This is the front half of the skin round a shop robot's camera column, 200 a year. No large moulds.

Datum: x outward from the robot's middle, y forward from the seam between the halves, z from the floor.

- Column inside: x 145 to 267, y to 92, z to 1,882.
- Lower cover ends at z 684.
- Fixing: two screw wells, 22.4 mm across, at x 196, z 715 and 1,277.
- Sensor: front at y 124. Its bezel, 111.4 × 107.4 mm, centres on x 182, z 1,838, with its face at y 155.
- Outer side: open for cameras to y 80, z 1,790.
- Inboard side: half a fan's air (1,870 mm²) leaves near z 1,835; a 60 × 76 mm plate straddles the seam at z 1,745; below z 878, stay outside x 176.
- A push of 100 N at z 1,500, inboard. A rail's edge stands behind the skin there, at x 99.2, y 15.

A skin 1.2 m long at 200 a year suits sheet ABS, formed over a tool and trimmed on a router. The finished wall is 3 mm.

The part leaves the tool forward. Its flanks lean by 3 to 4 degrees for that, and the front corners have radii of 42 and 16 mm, so that the sheet doesn't thin out there. The skin is 120 mm deep. Only the head, where the sensor needs more, swells to 156 mm, with a 10 mm blend at its root.

On the inboard side the inner face passes about 0.2 mm from the rail's edge. A push closes that gap and goes into the rail, so the skin needs no ribs.

The router cuts every opening. Thirteen slots of 50 × 3.6 mm give 2,300 mm² for the air and are too narrow for a finger. The well holes are 23 mm, and the bezel and the plate get gaps of 0.3 and 1 mm.

CAD program (CadQuery, mm):

```python
"""Front mast cover. The origin is the brief's, but y runs to the rear here: the front looks to -y."""

import math
import cadquery as cq

WALL = 3
SEAM = 1
HEIGHT, MAST_SEAM_Z = 1900, 685
MAST_X, MAST_CORNER_X, MAST_HALF, MAST_CROWN = (95, 277), (103, 271), 120, 3
MAST_R, MAST_TOP_R = (42, 16), 10
MAST_CUT_X, MAST_CUT_Z = 176, 878  # the mast covers are open toward the tower under the hood
HEAD_X, HEAD_Z, HEAD_BOSS, HEAD_Y, HEAD_KINK_Z, HEAD_TILT, HEAD_RIM = 182, 1838, (126, 122, 16), 156, 1845, 15, 7
VENT_ROWS, VENT_PITCH, VENT_SLOT, VENT_Y, VENT_Z = 13, 7.5, (50, 3.6), 32, 1835
POD = (60, 76, 20)
POD_Z = 1745
WELL_X = 196
WELL_D = 23
WELL_Z = (715, 1277)
SCAN_HALF, SCAN_TOP = 80, 1790  # opening of the scanning face


def rounded(size, grow=0):
    """A rounded rectangle (width, height, corner radius)."""
    return cq.Sketch().rect(size[0] + 2 * grow, size[1] + 2 * grow).vertices().fillet(size[2] + grow).reset()


def round_corner(sketch, x, y, r):
    return sketch.reset().vertices(cq.selectors.NearestToPointSelector((x, y, 0))).fillet(r).reset()


def outline(corners):
    """A polygon; a third number rounds that corner."""
    flat = [c[:2] for c in corners]
    sketch = cq.Sketch().polygon([*flat, flat[0]])
    for x, y, r in (c for c in corners if len(c) == 3):
        sketch = round_corner(sketch, x, y, r)
    return sketch


def mast_plan(t=0, past=12):
    """The front half of the mast's section, carried on past the seam."""
    (inner, outer), (inner_corner, outer_corner), deep = MAST_X, MAST_CORNER_X, MAST_HALF - MAST_CROWN
    inboard = lambda y: (inner + t - (inner_corner - inner) * y / deep, y)
    outboard = lambda y: (outer - t + (outer - outer_corner) * y / deep, y)
    sketch = (
        cq.Sketch()
        .arc(inboard(t - deep), (sum(MAST_CORNER_X) / 2, t - MAST_HALF), outboard(t - deep))
        .segment(outboard(past))
        .segment(inboard(past))
        .close()
        .assemble()
    )
    for corner, r in zip((inboard(t - deep), outboard(t - deep)), MAST_R):
        sketch = round_corner(sketch, *corner, r - t)
    return sketch


HEAD_KINK_R, HEAD_ROOT_R = 30, 10


def head_profile(t):
    """The head's boss from the side: its face is upright above, leaning under below."""
    lean = math.radians(HEAD_TILT)
    y, z = t - HEAD_Y, HEAD_KINK_Z + t * math.tan(lean / 2)
    low, high = HEAD_Z - HEAD_BOSS[1], HEAD_Z + HEAD_BOSS[1]
    return outline([(y, high), (y, z, HEAD_KINK_R - t), (y + (z - low) * math.tan(lean), low), (0, low), (0, high)])


def mast_body(t):
    """The front half of the mast with its head."""
    w, h, r = HEAD_BOSS
    root_y = -70
    boss = (
        cq.Workplane("XZ", origin=(HEAD_X, root_y, HEAD_Z - 3))
        .placeSketch(
            rounded((w + 14, h + 9, r), -t),
            rounded(HEAD_BOSS, -t).moved(cq.Location(cq.Vector(0, 3, HEAD_Y + 1 + root_y))),
        )
        .loft(ruled=True)
        .intersect(cq.Workplane("YZ").placeSketch(head_profile(t)).extrude(400))
    )
    # the rim of the face, without the full-width lines along the kink
    boss = (
        boss.faces()
        .filter(lambda f: f.normalAt().y < -0.9)
        .edges()
        .filter(lambda e: e.Length() < 100)
        .fillet(4 - t)
    )

    top = lambda y: HEIGHT + 1 - t + 0.035 * (y + MAST_HALF)
    above = (
        cq.Workplane("YZ")
        .polyline([(-200, top(-200)), (50, top(50)), (50, 3000), (-200, 3000)])
        .close()
        .extrude(400)
    )
    mast = (
        cq.Workplane("XY", origin=(0, 0, MAST_SEAM_Z - 30))
        .placeSketch(mast_plan(t))
        .extrude(HEIGHT)
        .cut(above)
        .faces(">Z")
        .edges("not >Y")
        .fillet(MAST_TOP_R - t)
    )

    def at_root(edge):
        """Whether the edge is where the boss meets the mast."""
        middle = cq.Vertex.makeVertex(*edge.positionAt(0.5).toTuple())
        return all(middle.distance(part.val()) < 0.001 for part in (boss, mast))

    return mast.union(boss).edges().filter(at_root).fillet(HEAD_ROOT_R + t)


def head_opening():
    return (
        cq.Workplane("XZ", origin=(HEAD_X, -MAST_HALF - 5, HEAD_Z))
        .placeSketch(rounded(HEAD_BOSS, -HEAD_RIM))
        .extrude(600)
    )


def wells():
    return cq.Workplane("XZ").pushPoints([(WELL_X, z) for z in WELL_Z]).circle(WELL_D / 2).extrude(600)


def tower_way():
    way = outline([(0, 600), (MAST_CUT_X, 600), (MAST_CUT_X, MAST_CUT_Z, 12), (0, MAST_CUT_Z)])
    return cq.Workplane("XZ").placeSketch(way).extrude(600)


def vents():
    return (
        cq.Workplane("YZ", origin=(MAST_CUT_X, -VENT_Y, VENT_Z))
        .rarray(1, VENT_PITCH, 1, VENT_ROWS)
        .slot2D(*VENT_SLOT)
        .extrude(-600)
    )


def pod_notch():
    """The pod's half notch."""
    return cq.Workplane("YZ", origin=(MAST_CUT_X, 0, POD_Z)).placeSketch(rounded(POD, SEAM)).extrude(-600)


def scan_opening():
    opening = outline([(-SCAN_HALF, 600), (50, 600), (50, SCAN_TOP), (-SCAN_HALF, SCAN_TOP, 12)])
    return cq.Workplane("YZ", origin=(250, 0, 0)).placeSketch(opening).extrude(600)


def make_front_mast_cover():
    limits = (
        cq.Workplane("XY")
        .box(800, 400 - SEAM / 2, 2000 - MAST_SEAM_Z, centered=(True, False, False))
        .translate((0, -400, MAST_SEAM_Z))
    )
    return (
        mast_body(0)
        .intersect(limits)
        .cut(mast_body(WALL))
        .cut(head_opening())
        .cut(wells())
        .cut(tower_way())
        .cut(vents())
        .cut(pod_notch())
        .cut(scan_opening())
    )


result = make_front_mast_cover()
```
